A gauge's cable socket has to find its live anode blind and let go of it again whenever the socket is unscrewed. Design the link between them.

Heights run downwards from the shoulder of the socket's pin. The pin ends in a stub, 2.2 mm across and 4 mm long; the link stays on it for good. The anode is a 2 mm molybdenum rod coming up from below. It ends 10.6 mm below the shoulder, and its last 1.2 mm tapers to 0.8 mm. The ceramic it stands in ends 17.5 mm below the shoulder and must not be touched. Down to 14 mm, the link is inside an insulator with a 3.7 mm bore.

It carries 0.7 mA at 3.3 kV, in air. Contact must survive bakes at 250 °C. 500 a year.

The current is tiny, so what counts is a clean contact that keeps its spring force. I use age-hardened beryllium copper, turned and slit, then gilded over nickel.

The sleeve is 3.6 mm across, to fit the insulator, and 16 mm long, which keeps it 1.5 mm off the ceramic. Its upper bore, 2.18 mm, is a press fit on the 2.2 mm stub.

A 0.4 mm slit, 10 mm long, makes two jaws, thinned to 2.8 mm outside. They are bored 2.1 mm and clear the anode except at a 1.9 mm lip, 1 mm long, at their tips. The lip rides on the slit's edges, so each jaw opens about 0.17 mm: 3 x 130 000 x 0.17 x 0.66 / 9.5² = 485 MPa, about half of yield. With the jaw's second moment of area, 0.127 mm⁴, a rigid root would make that 485 x 0.127 / (0.66 x 9.5) = 9.8 N on each jaw. But the thin tube above the slit gives like about 1 mm more of jaw, which leaves 9.8 / (1 + 3 x 1 / 9.5) = 7.4 N, and the anode also spreads the jaw's edges sideways. I estimate 4 to 8 N of grip, to be tested before and after bakes, because beryllium copper slowly relaxes at 250 °C. A 0.25 mm lead-in and the anode's taper open the jaws.

The part in OpenSCAD (millimetres):

```openscad
// Contact sleeve. Two long jaws clear the anode and grip it only by the lip at their tips: each rides on the slit's edges, with 4 to 8 N.
// z runs up from the jaws' tips; the shoulder of the socket's pin is at z = SLEEVE_L.

$fn = 96;

EDGE = 0.3;  // edge break
STUB_D = 2.2;
SLEEVE_D = 3.6;
SLEEVE_L = 16;
STUB_HOLE_L = 4.5;
STUB_GRIP = 0.02;
JAW_D = 2.8;
JAW_BORE = 2.1;
JAW_L = 10;
JAW_SLIT = 0.4;
JAW_LIP_D = 1.9;
JAW_LIP_L = 1;
JAW_LEAD_IN = 0.25;
eps = 0.01;

seat = STUB_D - STUB_GRIP;
seat_z = SLEEVE_L - STUB_HOLE_L;

module half_section() {
    polygon([
        [JAW_LIP_D / 2, JAW_LEAD_IN],
        [JAW_LIP_D / 2 + JAW_LEAD_IN, 0],
        [JAW_D / 2, 0],
        [JAW_D / 2, seat_z - 1],
        [SLEEVE_D / 2, seat_z],
        [SLEEVE_D / 2, SLEEVE_L],
        [seat / 2 + EDGE / 2, SLEEVE_L],
        [seat / 2, SLEEVE_L - EDGE / 2],
        [seat / 2, seat_z],
        [JAW_BORE / 2, seat_z],
        [JAW_BORE / 2, JAW_LIP_L],
        [JAW_LIP_D / 2, JAW_LIP_L]
    ]);
}

module sleeve() {
    difference() {
        rotate_extrude() half_section();
        translate([-SLEEVE_D, -JAW_SLIT / 2, -eps])
            cube([2 * SLEEVE_D, JAW_SLIT, JAW_L + eps]);
    }
}

sleeve();
```
